- Houses the force limiter of a body-powered hand, on the outside of its forearm shell.
- Datum: the shell's elbow end; x runs toward the hand.
- Shell: 33 mm outer radius, with three 3.4 mm screw holes at x = 17, 41 and 93. Round the shell they lie 19° to one side of the tube's line, 20° to the other, and 19° to the first side again.
- Spring: 13 mm across, 119 mm long as fitted, pushing with 100 N at rest and 162 N at most.
- Behind it sits a loose seat, 13.2 mm across and 11 mm thick. Two 2.5 mm cross pins at x = 4, 5.2 mm either side of the axis, hold it in.
- Ahead of the spring rests a metal tab, 9 mm across and 18 mm long, which is drawn back 48 mm through it. The wearer must be able to lift it out at rest, but it mustn't fall out.
- An M5 bicycle cable adjuster goes in the front end.
- 30 a year.

At rest the spring pulls the tube lengthwise, all day. A 13.6 mm bore in a 16 mm tube leaves 56 mm² of wall, so 100 N makes only 1.8 MPa. Printed PETG can bear that even across its layers, and so the tube is printed standing on its front end, which keeps the long bore round.

The spring bears on a 3 mm wall with a 9.4 mm hole for the tab. Ahead of that is a bay 21 mm long, open away from the shell. Its mouth is 8.8 mm wide, so the 9 mm tab clicks in and out with 0.1 mm of squeeze on each side. The bay's sides are cut down to 3 mm above the axis, for the fingers.

A square collar at the rear gives the cross pins their seats. Three lugs, hollowed to the shell's radius, take M3 inserts. The front boss, 13 mm long, holds an M5 insert for the adjuster. The whole tube is 171.5 mm long.

The part in FreeCAD (millimetres):

```python
"""Spring tube. It lies along x, with z away from the shell. The shell's elbow end, the brief's datum, is at x = -217 here, so the brief's x is 217 more. With the hand open the tab lies in a bay, whose lips keep it in; it clicks out to have the harness cable hooked on."""

import math
import FreeCAD as App
import Part
from FreeCAD import Vector

GAP = 0.2  # side play between pieces that move on each other
PIN_D = 2.5
PIN_PRESS = 2.48
M5_CLEAR = 5.3
M5_INSERT = (6, 8)
INSERT_D = 4
CUFF_T = 5
TUBE_ANGLE, TUBE_AXIS, TUBE_D, TUBE_BORE, TUBE_REAR = 56, 10.5, 16, 13.6, -217  # its axis, above the shell
TUBE_COLLAR, RETAINERS, SEAT_NOTCH = 7, (4, 5.2), 0.7  # two upright pins behind the seat: from the rear end, and either side of the axis; it lies notched on them
TUBE_WALL, TUBE_BAY, TUBE_BOSS, TUBE_FRONT, BAY_LIP = 3, 21, 13, (13, 12), 3  # the front part, wide and high; the lips, above the axis
TUBE_LUGS, LUG_HALF, LUG_REACH = [(-200, 37), (-176, 76), (-124, 37)], 4, 13.5  # (x, angle) on the shell
LIMIT_FITTED = 119
SEAT_T = 11
TAB_D = 9
SHELL_R = 33

X_AXIS = Vector(1, 0, 0)
ALONG = App.Rotation(Vector(0, 1, 0), Vector(0, 0, 1), X_AXIS)  # profile x to y, profile y to z


def on_side(x, angle, radius):
    """A place within one side, by its angle from the keel; its z points outward."""
    turned = App.Placement(Vector(x, 0, SHELL_R), App.Rotation(X_AXIS, 180 + angle))
    return turned * App.Placement(Vector(0, 0, radius), App.Rotation())


def rod(radius, start, end, z=0):
    """A cylinder along x."""
    cylinder = Part.makeCylinder(radius, end - start)
    cylinder.Placement = App.Placement(Vector(start, 0, z), ALONG)
    return cylinder


def rounded(width, height, radius, x, angle=0):
    """A rounded rectangle across the tube, turned about its axis."""
    a, b = width / 2 - radius, height / 2 - radius
    arcs = [
        Part.makeCircle(radius, Vector(cx, cy, 0), Vector(0, 0, 1), 90 * i, 90 * i + 90)
        for i, (cx, cy) in enumerate(((a, b), (-a, b), (-a, -b), (a, -b)))
    ]
    edges = []
    for i, arc in enumerate(arcs):
        following = arcs[(i + 1) % 4]
        edges += [arc, Part.makeLine(arc.Vertexes[-1].Point, following.Vertexes[0].Point)]
    wire = Part.Wire(edges)
    wire.Placement = App.Placement(Vector(x, 0, 0), App.Rotation(X_AXIS, angle) * ALONG)
    return wire


tube_at = on_side(0, TUBE_ANGLE, SHELL_R + TUBE_AXIS)
SEAT_X = TUBE_REAR + RETAINERS[0] + PIN_D / 2 - SEAT_NOTCH
WALL_X = SEAT_X + SEAT_T + LIMIT_FITTED
BAY_X = WALL_X + TUBE_WALL
TUBE_END = BAY_X + TUBE_BAY + TUBE_BOSS
UPRIGHT = App.Placement(Vector(0, 0, 0), App.Rotation(X_AXIS, -TUBE_ANGLE))  # collar and seat, against the tube
RETAINER_PLACES = [
    UPRIGHT * App.Placement(Vector(TUBE_REAR + RETAINERS[0], side * RETAINERS[1], TUBE_D / 2), App.Rotation())
    for side in (-1, 1)
]
LUG_PLACES = [tube_at.inverse() * on_side(x, angle, SHELL_R + CUFF_T) for x, angle in TUBE_LUGS]

tube = rod(TUBE_D / 2, TUBE_REAR, BAY_X + 1)
front_edge = [e for e in tube.Edges if e.CenterOfMass.x > BAY_X]
tube = tube.makeChamfer((TUBE_D - TUBE_FRONT[1]) / 2 + GAP, front_edge)

# square collar for the two pins
sections = [
    rounded(side, side, side / 10, TUBE_REAR + x, -TUBE_ANGLE)
    for x, side in ((0, TUBE_D), (TUBE_COLLAR, TUBE_D), (TUBE_COLLAR + 4, TUBE_D - 5))
]
tube = tube.fuse(Part.makeLoft(sections, True, True)).removeSplitter()

front = Part.Face(rounded(*TUBE_FRONT, 4, WALL_X)).extrude(Vector(TUBE_END - WALL_X, 0, 0))
tube = tube.fuse(front).removeSplitter()

for place, (_, angle) in zip(LUG_PLACES, TUBE_LUGS):
    side = 1 if angle > TUBE_ANGLE else -1
    points = [
        Vector(-LUG_HALF, -side * LUG_HALF, 0),
        Vector(LUG_HALF, -side * LUG_HALF, 0),
        Vector(2 * LUG_HALF + LUG_REACH, side * LUG_REACH, 0),
        Vector(-LUG_HALF, side * LUG_REACH, 0),
    ]
    depth = CUFF_T + 2
    lug = Part.Face(Part.makePolygon(points + points[:1])).extrude(Vector(0, 0, -depth))
    lug = lug.cut(Part.makeCylinder(INSERT_D / 2, depth, Vector(0, 0, -depth)))
    tube = tube.fuse(lug.transformed(place.toMatrix())).removeSplitter()

# the lugs' saddle
tube = tube.cut(rod(SHELL_R, TUBE_REAR, TUBE_END, -SHELL_R - TUBE_AXIS))

tube = tube.cut(rod(TUBE_BORE / 2, TUBE_REAR, WALL_X))
tube = tube.cut(rod(TAB_D / 2 + GAP, TUBE_REAR, BAY_X + TUBE_BAY))
bay_width = TAB_D - GAP
tube = tube.cut(Part.makeBox(TUBE_BAY, bay_width, TUBE_D, Vector(BAY_X, -bay_width / 2, 0)))

# the bay's sides are cut down to the lips
top = TUBE_FRONT[1] / 2
run = (top - BAY_LIP) / math.tan(math.radians(40))
points = [
    Vector(BAY_X + 1, -TUBE_D, top),
    Vector(BAY_X + TUBE_BAY - 1, -TUBE_D, top),
    Vector(BAY_X + TUBE_BAY - 1 - run, -TUBE_D, BAY_LIP),
    Vector(BAY_X + 1 + run, -TUBE_D, BAY_LIP),
]
tube = tube.cut(Part.Face(Part.makePolygon(points + points[:1])).extrude(Vector(0, 2 * TUBE_D, 0)))

# for an M5 bicycle barrel adjuster
tube = tube.cut(rod(M5_INSERT[0] / 2, TUBE_END - M5_INSERT[1], TUBE_END))
tube = tube.cut(rod(M5_CLEAR / 2, TUBE_END - TUBE_BOSS, TUBE_END))

for place in RETAINER_PLACES:
    pin_hole = Part.makeCylinder(PIN_PRESS / 2, TUBE_D, Vector(0, 0, -TUBE_D))
    tube = tube.cut(pin_hole.transformed(place.toMatrix()))

result = tube.removeSplitter()
Part.show(result)
```
